In a half-ton hand press, this part carries 4.9 kN from a pinion down to the work, while the teeth push it forward with 1.8 kN against a flat steel plate. Heights are from the bench: it slides in a vertical channel 19.1 mm wide and 19.55 mm deep, from 175.5 to 244.5 mm, driven by an 11-tooth pinion (module 2, 20°, shift 0.4) whose axis is at 210 mm, 9.75 mm behind the channel's back wall, and its foot travels from 52 to 170.5 mm. The foot holds 3/8 inch punch shanks with an M6 bolt from the front, whose axis must be at 177.5 mm at the top of the stroke to meet its stop; an 8 × 14 mm dowel, 4 mm proud of the back, must be at 232 mm at the bottom, where it lands in the round end of a groove in the channel's back wall, 8.4 mm wide, 4.5 mm deep and open at the top, and 5,000 are needed a year.

C45 square bar suits this: it comes close to size and its teeth can be hardened. The four faces are ground to 19 mm, because the channel leaves only 0.1 mm.

The dowel's height puts its hole 180 mm above the foot, and 8 mm more makes the length 188 mm. The pinion's axis passes the ram between 39.5 and 158 mm above the foot. The rack's 23 gaps run from 28 to 171 mm, so there are whole teeth in mesh at both stops.

The gaps are 4.5 mm deep and go right across, so the cutter runs straight through. Below them 14.5 × 19 mm of steel is left, where compression is 4,900 / 275 = 18 MPa, with ample room for bending.

The foot is bored 9.6 × 12.7 mm for the punches, with the M6 thread through its front wall 7 mm up. The dowel's hole is reamed to 7.97 mm for a press fit.

The model, in FreeCAD:

```python
"""Ram. z = 0 is its foot, which is RAM_Z above the bench as drawn; the rack faces +x, to the back."""

import math

import FreeCAD as App
import Part
from FreeCAD import Vector

M6 = 6
RAM, RAM_L, RAM_EDGE, RAM_Z, STOP_Z = 19, 188, 0.5, 67, 7
TOOL_D, TOOL_DEPTH = 9.6, 12.7  # takes 3/8 inch punch shanks, which the stop bolt clamps
DOWEL_Z = 180
DOWEL_HOLE_D, DOWEL_DEPTH = 7.97, 12  # reamed for a press fit
MODULE, PRESSURE = 2, 20
TEETH = 11
ROOT_R = 0.7
PITCH, PITCH_R, RACK_LINE = math.pi * MODULE, MODULE * TEETH / 2, RAM / 2 - MODULE
SHAFT_Z = 210
LEVER_LEAN = 14
GAPS_BELOW, RACK_GAPS = 18, 23  # below the mesh and in all
RACK_START = SHAFT_Z - RAM_Z + PITCH_R * math.radians(180 / TEETH - LEVER_LEAN) - GAPS_BELOW * PITCH


def drilled(d, depth, point=118):
    """A blind hole with the drill's point, down from z = 0."""
    tip = depth + d / 2 / math.tan(math.radians(point / 2))
    bore = Part.makeCylinder(d / 2, depth, Vector(0, 0, -depth))
    return bore.fuse(Part.makeCone(0, d / 2, tip - depth, Vector(0, 0, -tip)))


slope, root = math.tan(math.radians(PRESSURE)), RACK_LINE - 1.25 * MODULE
half_gap = [(x, PITCH / 4 + (x - RACK_LINE) * slope) for x in (root, RAM / 2 + 1)]
outline = [(x, -z) for x, z in half_gap] + half_gap[::-1]

ram = Part.makeBox(RAM, RAM, RAM_L, Vector(-RAM / 2, -RAM / 2, 0))
front_edges = [e for e in ram.Edges if e.BoundBox.XMax < 0 and e.BoundBox.ZLength > 1]
ram = ram.makeChamfer(RAM_EDGE, front_edges)

profile = Part.makePolygon([Vector(x, RAM, z) for x, z in outline + outline[:1]])
gap = Part.Face(profile).extrude(Vector(0, -2 * RAM, 0))
root_edges = [e for e in gap.Edges if e.BoundBox.XMax < root + 0.01 and e.BoundBox.YLength > 1]
gap = gap.makeFillet(ROOT_R, root_edges)
ram = ram.cut([gap.translated(Vector(0, 0, RACK_START + k * PITCH)) for k in range(RACK_GAPS)])

ram = ram.cut(drilled(TOOL_D, TOOL_DEPTH).rotated(Vector(0, 0, 0), Vector(1, 0, 0), 180))
ram = ram.cut(Part.makeCylinder(M6 / 2, RAM, Vector(0, 0, STOP_Z), Vector(-1, 0, 0)))
ram = ram.cut(
    drilled(DOWEL_HOLE_D, DOWEL_DEPTH)
    .rotated(Vector(0, 0, 0), Vector(0, 1, 0), 90)
    .translated(Vector(RAM / 2, 0, DOWEL_Z))
)

result = ram
Part.show(result)
```
